This insulating block holds four electrical contacts in the gripper-side plate of a robot tool changer, at 24 V and 2 A each. It must be V-0. There is one on each side of the plate, and one design should serve both: 1,600 a year.

Datum: the plate's centre and coupling face. The plate is 6.2 mm thick with a rim radius of 22.5. The block's bay starts at x = 14.1, its corners rounded to 3.3 mm about the screws and its ends flaring 15° from there to the rim, with a ledge 1.9 mm deep and M2 threads at (17.4, ±8.7). Between them an opening 13.2 mm wide runs through to the back. Contact faces must stand 1.6 mm proud, at x = 18.3 ± 1.6, y = ±1.6.

Each contact is 1.9 mm in diameter with a 2.4 × 0.5 flange. Its 2.0 mm barb starts 2.6 mm behind the face, and its solder cup ends at 5.5 mm. Leads leave toward -y, on both sides of the plate, through a channel in its back, 4 wide and 1.7 deep, centred on x = 18.1. Tooling money is short.

V-0 polyamide, injection moulded, suits this number, provided the mould stays simple. Every feature therefore lies along the pull, the outside and the hollow have 1° of draft, and the mould parts under the ears without slides.

Two ears 3.5 mm thick sit on the ledge and bring the face 1.6 mm proud. Between them a tongue 12.6 mm wide goes through the opening to the plate's back, so the block is 7.8 mm long.

The contacts press into 1.84 mm holes, with their flanges sunk flush. The floor is 2.5 mm thick, so the barb springs out 0.1 mm behind it and holds. Behind the floor the tongue is hollow, with walls of about 1 mm. That gives room for the solder cups and for potting.

A notch 4 mm wide and 1.7 mm deep at both ends of the tongue meets the plate's channel. Because both ends have it, the same block fits either side.

The model, in FreeCAD:

```python
"""Tool block. A notch in each end of its tongue lets the leads into the body's channel.

x and y are the plate's; z = 0 is the block's face, 1.6 mm in front of the plate's coupling face, and the block lies below it.
"""

import math

import FreeCAD as App
import Part
from FreeCAD import Vector

BODY_D = 45
SCREW_X = 17.4
SCREW_Y = 8.7
TOOL_T = 6.2
TOOL_LEDGE = 1.9
CHANNEL_X, CHANNEL_W, CHANNEL_DEPTH = 18.1, 4, 1.7  # in the back: four leads of 1.1 lie snugly in it, from a block to the rim
BLOCK_R, BLOCK_END_R, EAR_T, BLOCK_EDGE, DRAFT = 22.35, 2.9, 3.5, 0.3, 1
TONGUE_W, TONGUE_R = 12.6, 1.8
BLOCK_WALL, BLOCK_FLOOR = 1, 2.5  # hollow for the solder cups, potted once the leads are on
SCREW_HOLE_D = 2.2
SCREW_HEAD_D = 4.5
TOOL_BLOCK_Z = EAR_T - TOOL_LEDGE
CONTACT_X, CONTACT_PITCH = 18.3, 3.2
FLANGE_T = 0.5
FLANGE_SEAT_D = 2.5
CONTACT_HOLE_D = 1.84
CONTACTS = [(CONTACT_X + i * CONTACT_PITCH / 2, j * CONTACT_PITCH / 2) for i in (-1, 1) for j in (-1, 1)]


def block_outline(inset, z):
    back = SCREW_X - BLOCK_END_R + inset
    front = BLOCK_R - inset
    end_r = BLOCK_END_R - inset
    end_y = math.sqrt((BLOCK_R - BLOCK_END_R) ** 2 - SCREW_X ** 2)
    angle = math.atan2(end_y, SCREW_X)  # where the end's arc meets the rim
    middle = (angle + math.pi) / 2
    rim_x, rim_y = front * math.cos(angle), front * math.sin(angle)
    mid_x, mid_y = SCREW_X + end_r * math.cos(middle), end_y + end_r * math.sin(middle)
    return Part.Wire([
        Part.LineSegment(Vector(back, end_y, z), Vector(back, -end_y, z)).toShape(),
        Part.Arc(Vector(back, -end_y, z), Vector(mid_x, -mid_y, z), Vector(rim_x, -rim_y, z)).toShape(),
        Part.Arc(Vector(rim_x, -rim_y, z), Vector(front, 0, z), Vector(rim_x, rim_y, z)).toShape(),
        Part.Arc(Vector(rim_x, rim_y, z), Vector(mid_x, mid_y, z), Vector(back, end_y, z)).toShape(),
    ])


def tongue_outline(inset, z):
    back = SCREW_X - BLOCK_END_R + inset
    front = BLOCK_R - inset
    side = TONGUE_W / 2 - inset
    r = TONGUE_R - inset
    rim_x = math.sqrt(front ** 2 - side ** 2)
    mid = r * (1 - math.sqrt(0.5))
    return Part.Wire([
        Part.LineSegment(Vector(back, side - r, z), Vector(back, r - side, z)).toShape(),
        Part.Arc(Vector(back, r - side, z), Vector(back + mid, mid - side, z), Vector(back + r, -side, z)).toShape(),
        Part.LineSegment(Vector(back + r, -side, z), Vector(rim_x, -side, z)).toShape(),
        Part.Arc(Vector(rim_x, -side, z), Vector(front, 0, z), Vector(rim_x, side, z)).toShape(),
        Part.LineSegment(Vector(rim_x, side, z), Vector(back + r, side, z)).toShape(),
        Part.Arc(Vector(back + r, side, z), Vector(back + mid, side - mid, z), Vector(back, side - r, z)).toShape(),
    ])


def drafted(outline, inset, z, height):
    """A solid from the outline at z, narrowing by the draft over the height."""
    narrowing = abs(height) * math.tan(math.radians(DRAFT))
    return Part.makeLoft([outline(inset, z), outline(inset + narrowing, z + height)], True, True)


def contact_block(length):
    """Two ears that sit on the ledge, and a hollow tongue between them; the mould parts under the ears."""
    ears = drafted(block_outline, 0, -EAR_T, EAR_T)
    top_edges = [e for e in ears.Edges if e.BoundBox.ZMin > -0.01]
    ears = ears.makeFillet(BLOCK_EDGE, top_edges)
    tongue = drafted(tongue_outline, 0, -EAR_T, EAR_T - length)
    block = ears.fuse(tongue).removeSplitter()
    block = block.cut(drafted(tongue_outline, BLOCK_WALL, -length, length - BLOCK_FLOOR))

    holes = []
    sink = (SCREW_HEAD_D - SCREW_HOLE_D) / 2  # 90 degree countersink
    for y in (SCREW_Y, -SCREW_Y):
        holes.append(Part.makeCylinder(SCREW_HOLE_D / 2, length, Vector(SCREW_X, y, -length)))
        holes.append(Part.makeCone(SCREW_HOLE_D / 2, SCREW_HEAD_D / 2, sink, Vector(SCREW_X, y, -sink)))
    for x, y in CONTACTS:
        holes.append(Part.makeCylinder(CONTACT_HOLE_D / 2, length, Vector(x, y, -length)))
        holes.append(Part.makeCylinder(FLANGE_SEAT_D / 2, FLANGE_T, Vector(x, y, -FLANGE_T)))
    for hole in holes:
        block = block.cut(hole)
    return block


length = TOOL_T + TOOL_BLOCK_Z
blank = contact_block(length)
channel = Part.makeBox(CHANNEL_W, BODY_D, CHANNEL_DEPTH, Vector(CHANNEL_X - CHANNEL_W / 2, -BODY_D / 2, -length))

result = blank.cut(channel).removeSplitter()
Part.show(result)
```
